- Limits the hand steering of a small industrial vehicle to 80 degrees each way from straight ahead.
- Turns with an upright kingpin of 55 mm, of alloy steel 42CrMo4, to which it is fixed for good.
- Meets a fixed peg of 12 mm, straight ahead of the kingpin axis at 52 mm, hanging 10 mm down from the housing above.
- The kingpin's shaft seal lies flush with the underside of that housing.
- Torque at the stop: 200 N m from a hard shove on the tiller.
- Just above the wheels, in mud and grit; nobody will adjust it.
- 120 a year.

A stop that needs no setting should get its angle from its own outline. This one is a single 8 mm plate of S355, cut by laser and welded round the kingpin through a 55.4 mm hole.

Its underside is level with the peg's end, which leaves 2 mm between the plate and the housing. The weld therefore goes round the underside only; a bead on top would foul the seal. 42CrMo4 hardens and can crack beside a cold weld, and a crack here would weaken the kingpin itself. So the joint is preheated to 250 to 300 °C, welded with low-hydrogen filler and left to cool slowly.

Toward the peg the plate is a ring of 42.4 mm radius, which passes the peg with 3.6 mm to spare. On the far side it grows to a sector of 62.3 mm radius. The sector's two flanks are the stops. Each lies parallel to a radius at 80 degrees but set back by 6 mm, half the peg, so the peg touches along the flank and not on a corner.

The flanks reach from inside the peg to beyond it, so it bears fully. At 52 mm the 200 N m become 3.8 kN, which the broad sector takes easily.

The model, in build123d:

```python
"""Steering stop. Its two flanks meet the peg at full lock."""

from math import cos, hypot, radians, sin
from build123d import *

PLATE = 8
FIT_UP = 0.4  # of a piece that is welded into a hole
KINGPIN_D = 55
STEER = 80
STOP_R = (42, 62)
PEG_D = 12


def polar(r, angle, centre=(0, 0)):
    return centre[0] + r * cos(radians(angle)), centre[1] + r * sin(radians(angle))


def holes(d, *places):
    """Through holes along z."""
    with Locations(*places):
        Hole(d / 2)


flanks = [[polar(PEG_D / 2, 90 + s * (STEER + 90), polar(r, 90 + s * STEER)) for r in STOP_R] for s in (-1, 1)]
(a, b), (d, c) = flanks
with BuildPart() as stop:
    with BuildSketch():
        with BuildLine():
            ThreePointArc(a, (0, hypot(*a)), d)
            Line(d, c)
            ThreePointArc(c, (0, -hypot(*b)), b)
            Line(b, a)
        make_face()
    extrude(amount=PLATE)
    holes(KINGPIN_D + FIT_UP, (0, 0))

result = stop.part
```
